One press must free the right side of a doser's removable head. Datum: the hopper's axis, z = 0 at the head's underside, y toward the drive, x to the right.

- **Pivot:** an upright 4 mm rod at x 18.5, y 84, standing on a face at z 40, top at z 66.
- **Head:** held by an upright 3 mm steel pin at x 23.4, y 37.3. The part reaches it through a window at y 42, x 12.3 to 25.4, z 43.7 to 52.3. Behind that there is room forward to y 25.
- **Finger:** a 26 mm opening in the shell at y 61.7, z 74; the shell's surface there is at x 25.4. Its inner face round the opening is at x 22.5, and leans in to x 21.9 at z 88.
- **Spring:** 9 mm outside, 1 mm wire, at y 73, z 63. It pushes outward with about 14 N.
- **Motor:** 22 mm across, upright at y 56.25; it may serve as a stop.

The head must be drawn home without rattle, with 0.3 mm of scatter taken up, and latch by itself when pushed on. 40 a year.

Pivot, finger pad and hook make one lever, so nothing has to be joined. That shape suits PA12 printing. The hub is then reamed to 4.1 mm and the catch milled, because print scatter would eat the 0.3 mm allowed.

The 24 mm pad lies 22 mm from the pivot and the spring 11 mm, so the finger feels about 7 N. A press of 4.6° moves the pad 1.8 mm and the hook's crest 3.9 mm. The crest then stands 0.8 mm clear of the pin.

The catch slopes by 7°. As the spring swings the hook outward, the slope pulls the head in until the play is gone. The full 0.3 mm toward the drive needs 1.7° of outward swing. So the lever's plate, with the 28 mm flange behind the pad, is 4 mm thick: its outer face lies at x 21, and it swings out over 2° before it meets the shell. With a 4.5 mm plate the top of the flange meets the shell after 1.0°, and the catch takes up only 0.18 mm. A 30° ramp at the tip lets the hook ride over the pin when the head is pushed on.

A round boss behind the pad meets the motor at full press, almost in line with the finger, so a hard push does not bend the hook. A tapered stub holds the spring. The 26 mm high hub keeps the lever upright.

The model, in FreeCAD:

```python
"""Right button."""

import math
import FreeCAD as App
import Part
from FreeCAD import Vector

BUTTON_AT, BUTTON_D, BUTTON_OUT = (62, 74), 24, 31.5
GEAR_MODULE = 1.25
CARRIER_TEETH = 60
PINION_TEETH = 30
PINION_Y = GEAR_MODULE * (CARRIER_TEETH + PINION_TEETH) / 2
CHASSIS_Z = 30
CHASSIS_T = 10
CHASSIS_TOP = CHASSIS_Z + CHASSIS_T
LATCH_X, LATCH_Z, LATCH_SHANK, LATCH_BARB, LATCH_TIP = (17, 21), (44, 52), 20.5, 25, 26  # the plate's outer face leaves 2 degrees of outward swing before the shell
CATCH_AT, CATCH_PIN = (23.4, 37.3), (3, 30)  # the hook falls in behind a steel pin in the head
LATCH_SLOPE, LATCH_RAMP, LATCH_LAND, LATCH_ROOT = 7, 30, 0.8, 1.25  # the milled catch draws the head home, and is long enough to take up 0.3 either way
LATCH_PIVOT = (18.5, 84)
LATCH_HUB = (9, 26)
LATCH_SWING = 4.6
ROD_SLIP = 4.1
GEARMOTOR_D = 22
SPRING_AT, SPRING_D, SPRING_WIRE = (73, 63), 9, 1  # 7 N at each button
X = Vector(1, 0, 0)
Z = Vector(0, 0, 1)


def catch_at(x):
    """Where the hook's sloping catch lies, at a distance from the middle; it touches the catch pin."""
    slope = math.radians(LATCH_SLOPE)
    return CATCH_AT[1] - CATCH_PIN[0] / 2 / math.cos(slope) - (x - CATCH_AT[0]) * math.tan(slope)


side = 1

(inner, outer), (x, y), (hub, high), swing = LATCH_X, LATCH_PIVOT, LATCH_HUB, math.radians(LATCH_SWING)
stop = x - x * math.cos(swing) + (y - PINION_Y) * math.sin(swing) + GEARMOTOR_D / 2

button = Part.makeCylinder(BUTTON_D / 2, BUTTON_OUT - outer, Vector(side * outer, *BUTTON_AT), X * side)
rim = max(button.Edges, key=lambda e: side * e.CenterOfMass.x)
button = button.makeFillet(2.5, [rim])

disc = Part.makeCylinder(BUTTON_D / 2 + 2, outer - inner, Vector(side * inner, *BUTTON_AT), X * side)
outline = [(50, LATCH_Z[0]), (y, LATCH_Z[0]), (y, CHASSIS_TOP + high), (78, CHASSIS_TOP + high), (72, 78), (50, 72)]
points = [Vector(side * inner, a, b) for a, b in outline]
plate = Part.Face(Part.makePolygon(points + points[:1])).extrude(X * (side * (outer - inner)))

crest, root = catch_at(LATCH_BARB) - LATCH_LAND, (LATCH_SHANK, catch_at(LATCH_SHANK))
tip = LATCH_BARB - (crest - LATCH_TIP) * math.tan(math.radians(LATCH_RAMP))
outline = [(inner, 51), (inner, LATCH_TIP), (tip, LATCH_TIP), (LATCH_BARB, crest), (LATCH_BARB, catch_at(LATCH_BARB)), root, (LATCH_SHANK, 51)]
points = [Vector(side * a, b, LATCH_Z[0]) for a, b in outline]
hook = Part.Face(Part.makePolygon(points + points[:1])).extrude(Z * (LATCH_Z[1] - LATCH_Z[0]))
corner = Vector(side * root[0], root[1], sum(LATCH_Z) / 2)
root_edge = min(hook.Edges, key=lambda e: e.CenterOfMass.distanceToPoint(corner))
hook = hook.makeFillet(LATCH_ROOT, [root_edge])

pivot = Vector(side * x, y, CHASSIS_TOP)
barrel = Part.makeCylinder(hub / 2, high, pivot, Z)
bore = Part.makeCylinder(ROD_SLIP / 2, high, pivot, Z)
seat = Part.makeCone((SPRING_D - 2 * SPRING_WIRE - 0.5) / 2, 5 / 2, 8, Vector(side * inner, *SPRING_AT), X * -side)  # seats the spring
bumper = Part.makeCylinder(10 / 2, inner - stop, Vector(side * inner, PINION_Y, BUTTON_AT[1]), X * -side)  # stops on the motor, in line with the finger

result = plate.multiFuse([disc, button, hook, barrel, seat, bumper]).cut(bore).removeSplitter()
Part.show(result)
```
